Users aim a laser beam sideways with one fingertip control at the rear of the instrument, watching a spot up to 10 m away. Each turn swings the beam by 2.1 mrad.

- Screw: it ends in a spigot 4.96 mm across and 6 mm long, beyond a 6 mm shoulder. A flat on the spigot, 1.5 mm from the axis, is 3.3 mm long and centred 3 mm from the shoulder.
- Stop: a 12 mm brass flange round the screw, 4.25 mm inward of the shoulder at mid-travel. The control must land on it at the end of travel.
- Torque: up to 0.15 N·m while turning, 0.7 N·m against the stop.
- Room: the instrument's rear panel swings close by, so stay within 14 mm of the screw's axis.
- Touched with bare or oily fingers, wiped with alcohol.
- Quantity: 200 a year.

A large rim makes fine aiming easier, and the panel limits it to 28 mm. At 27 mm across, 1 mm of finger movement turns the beam by 2.1 / (π x 27) = 0.025 mrad, or 0.25 mm at 10 m. The heaviest turning takes 0.15 / 0.0135 = 11 N at the rim.

The knob is turned from 6061 bar, knurled and anodised. The knurl is 0.2 mm deep at 0.8 mm pitch, to give oily fingers a grip, and both rims are bevelled 0.7 mm.

The 5 mm bore is 6.5 mm deep in a body 8 mm thick. The 6 mm spigot therefore cannot bottom, and the knob seats on the screw's shoulder. The outer face stays closed. The flat inner face is the one that lands on the brass flange.

An M3 set screw goes in from the rim, 3 mm from the inner face, and bears on the spigot's flat. Only the inner 7 mm of its hole is threaded; the rest is opened to 3.4 mm.

The part in CadQuery (millimetres):

```python
"""Yaw knob."""

from math import cos, pi, sin
import cadquery as cq

CLEAR = {2.5: 2.7, 3: 3.4, 4: 4.5}
TAP_DEPTH = 7
SPIGOT_D = 5
YAW_KNOB_D, YAW_KNOB_T, YAW_KNOB_BORE = 27, 8, 6.5
KNURL_PITCH, KNURL_DEPTH, KNOB_EDGE, LOCK_Z = 0.8, 0.2, 0.7, 3

d = YAW_KNOB_D
height = YAW_KNOB_T
bore = SPIGOT_D
depth = YAW_KNOB_BORE

r, teeth = d / 2, 4 * round(pi * d / KNURL_PITCH / 4)
knurl = [(reach * cos(pi * k / teeth), reach * sin(pi * k / teeth)) for k, reach in enumerate([r, r - KNURL_DEPTH] * teeth)]

envelope = (
    cq.Workplane("XZ")
    .polyline([(0, 0), (r - KNOB_EDGE, 0), (r - KNOB_EDGE + height / 2, height / 2), (r - KNOB_EDGE, height), (0, height)])
    .close()
    .revolve(360, (0, 0, 0), (0, 1, 0))
)
spigot_hole = cq.Workplane("XY").circle(bore / 2).extrude(depth)
set_screw = cq.Workplane("YZ", origin=(0, 0, LOCK_Z)).circle(3 / 2).extrude(-r)  # set screw
clearance = cq.Workplane("YZ", origin=(-bore / 2 - TAP_DEPTH, 0, LOCK_Z)).circle(CLEAR[3] / 2).extrude(-r)

result = (
    cq.Workplane("XY")
    .polyline(knurl)
    .close()
    .extrude(height)
    .intersect(envelope)
    .cut(spigot_hole)
    .cut(set_screw)
    .cut(clearance)
)
```
